- Purpose: carries a battery holder on the back of a toy robot, clear of screw heads on the plate behind it.
- Datum: centre line, and the middle height of two notches in the side walls. The notches are 8.4 high, open to the rear, and spring open themselves. The walls are 3 thick, inner faces 52 apart.
- Gap to fill between motor plate and holder: 3.
- Screw heads in that gap: 3.8 across, 1.7 high, at x = -8.5 and 15.5, heights 3 and 8.
- Holder: 57 × 31.5, centred at height 13.5. Its cells lie crosswise at heights 6 and 21. Two 2 mm screws at (±14.8, 13.5) run through holder and this part into the motor plate.
- Load: 46 g of cells, and the push of a thumb fitting them.
- Number a year: 20,000.

The gap is exactly one thickness of 3 mm plywood, so a flat laser-cut piece does the job.

A full rectangle behind the holder would work, but only the screws and the cells need backing. So it is a bar 52 × 11 mm with two upright lugs, 11 mm wide, on the screw lines. The lugs end at height 23.75, past the middle of the upper cell, so a thumb pressing that cell home bears on wood.

The screw heads get upright slots 4.6 mm wide, 0.4 mm clear each side. The right one lies inside a lug and stops about 2 mm below the holder screw's hole; the left one cuts into the other lug's edge.

The end tabs are plain, 8.48 mm high, because the walls' notches do the springing. Two 2.2 mm holes let the long screws pass and pull holder and plate against the motor plate.

The model, in CadQuery:

```python
"""Battery plate. Stands the holder off the screw heads on the motor plate, and backs both cells. The holder's screws pass through it into the motor plate.

Drawn as seen from the motor plate: z = 0 lies against the holder.
"""

import cadquery as cq

T = 3
TAB = 8.4  # usual slot length
GRIP = 0.08  # a tab is so much higher than its sprung notch
TAB_LEAD = 0.4  # lead-in at a tab's tip
CLEAR_D = 2.2
HEAD_ROOM = 4.6
WIDTH = 58
SIDE_X = WIDTH / 2 - T  # inner face of the sides
MOTOR_X = 3.5  # midway between the two columns of screw heads
BRACKET_Z = 46
BRACKET_HOLES = (24, 5)
HOLDER_Z = 54
HOLDER_HOLE_PITCH = 7.4
HOLDER_SCREWS = (-2 * HOLDER_HOLE_PITCH, 2 * HOLDER_HOLE_PITCH)
CELL_PITCH = 15
BAR_Z, BAR_H, BAR_LUG = 40.5, 11, 11


def pair(middle, pitch):
    return middle - pitch / 2, middle + pitch / 2


screw_z, lug_z = HOLDER_Z - BAR_Z, HOLDER_Z + CELL_PITCH / 2 - BAR_LUG / 4 - BAR_Z

# bar with a tab at each end
half, tip = (TAB + GRIP) / 2, SIDE_X + T
right_end = [
    (SIDE_X, -BAR_H / 2),
    (SIDE_X, -half),
    (tip - TAB_LEAD, -half),
    (tip, TAB_LEAD - half),
    (tip, half - TAB_LEAD),
    (tip - TAB_LEAD, half),
    (SIDE_X, half),
    (SIDE_X, BAR_H / 2),
]
left_end = [(-x, -y) for x, y in right_end]
plate = cq.Workplane("XY").polyline(right_end + left_end).close().extrude(T)

# lugs for the holder's screws
for x in HOLDER_SCREWS:
    lug = (
        cq.Workplane("XY")
        .moveTo(x - BAR_LUG / 2, 0)
        .lineTo(x + BAR_LUG / 2, 0)
        .lineTo(x + BAR_LUG / 2, lug_z)
        .threePointArc((x, lug_z + BAR_LUG / 2), (x - BAR_LUG / 2, lug_z))
        .close()
        .extrude(T)
    )
    plate = plate.union(lug)

# room for the screw heads on the motor plate
head_slots = (
    cq.Workplane("XY")
    .pushPoints([(x, BRACKET_Z - BAR_Z) for x in pair(MOTOR_X, BRACKET_HOLES[0])])
    .slot2D(BRACKET_HOLES[1] + HEAD_ROOM, HEAD_ROOM, 90)
    .extrude(T)
)
plate = plate.cut(head_slots)

# sharp corner where a head slot breaks out of the lug's side
corner = (HOLDER_SCREWS[0] + BAR_LUG / 2, BRACKET_Z - BAR_Z + BRACKET_HOLES[1], T / 2)
plate = plate.edges("|Z").edges(cq.selectors.NearestToPointSelector(corner)).fillet(1)

screw_holes = (
    cq.Workplane("XY")
    .pushPoints([(x, screw_z) for x in HOLDER_SCREWS])
    .circle(CLEAR_D / 2)
    .extrude(T)
)
result = plate.cut(screw_holes)
```
